Toothed-belt pulleys sit on keyed shaft ends, and this piece keeps them from sliding off.

1. It serves two pulleys: one with a 22 mm bore and a 34 mm hub, one with a 17 mm bore and a recess 31 mm in diameter.
2. Take the face it bears on as datum. The shaft ends 0.5 mm below it, with an M6 thread in the centre.
3. From that face there is 5.5 mm of free height, which has to hold the screw's head too.
4. The key carries the torque. The screw clamps with about 6 kN.
5. Each machine has twelve such shaft ends, and 30 machines are built a year: 360 pieces.

One size should fit both pulleys. An outside diameter of 30 mm enters the 31 mm recess and still covers the rim of the 22 mm bore.

Only 5.5 mm of height is free, and an M6 cap head alone takes 6. I therefore use a countersunk screw and make the washer 4.5 mm thick. The head ends about flush, with 1 mm to spare. The countersink is 3.5 mm deep and leaves a short 6.6 mm hole below it.

Since the shaft ends 0.5 mm low, the screw clamps the pulley and not the shaft. On the larger bore the washer bears on a ring from 22 to 29.4 mm, or 299 mm², so 6 kN presses with 20 MPa. C45 is stiff enough to bridge the bore. It is turned from bar in one clamping, parted off and blackened.

The model, in build123d:

```python
"""Pulley washer."""

import math
from typing import NamedTuple
from build123d import *

class Thread(NamedTuple):
    pitch: float
    core: float
    clear: float
    head: float
    sunk: float
    key: float
    sunk_key: float


METRIC = {4: Thread(0.7, 3.3, 4.5, 7, 8.96, 3, 2.5), 5: Thread(0.8, 4.2, 5.5, 8.5, 11.2, 4, 3), 6: Thread(1, 5, 6.6, 10, 13.44, 5, 4),
          8: Thread(1.25, 6.8, 9, 13, 17.92, 6, 5), 10: Thread(1.5, 8.5, 11, 16, 22.4, 8, 6), 12: Thread(1.75, 10.2, 13.5, 18, 26.88, 10, 8)}
WASHER_D = 30
WASHER_T = 4.5


def bevelled(*corners):
    """An outline (r, z) in which a corner (r, z, c) is chamfered by c."""
    out = []
    for k, (r, z, *c) in enumerate(corners):
        if not c:
            out.append((r, z))
            continue
        for r2, z2, *_ in (corners[k - 1], corners[(k + 1) % len(corners)]):
            f = c[0] / math.hypot(r2 - r, z2 - z)
            out.append((r + (r2 - r) * f, z + (z2 - z) * f))
    return out


def half_section(outline):
    with BuildSketch(Plane.XZ) as section:
        Polygon(*outline, align=None)
    return section.sketch


def washer_outline():
    hole, rim = METRIC[6].clear / 2, METRIC[6].sunk / 2 + 0.1
    return bevelled((hole, 0), (WASHER_D / 2, 0, 0.3), (WASHER_D / 2, WASHER_T, 0.3), (rim, WASHER_T), (hole, WASHER_T + hole - rim))


outline = washer_outline()

with BuildPart() as piece:
    revolve(half_section(outline), Axis.Z)

result = piece.part
```
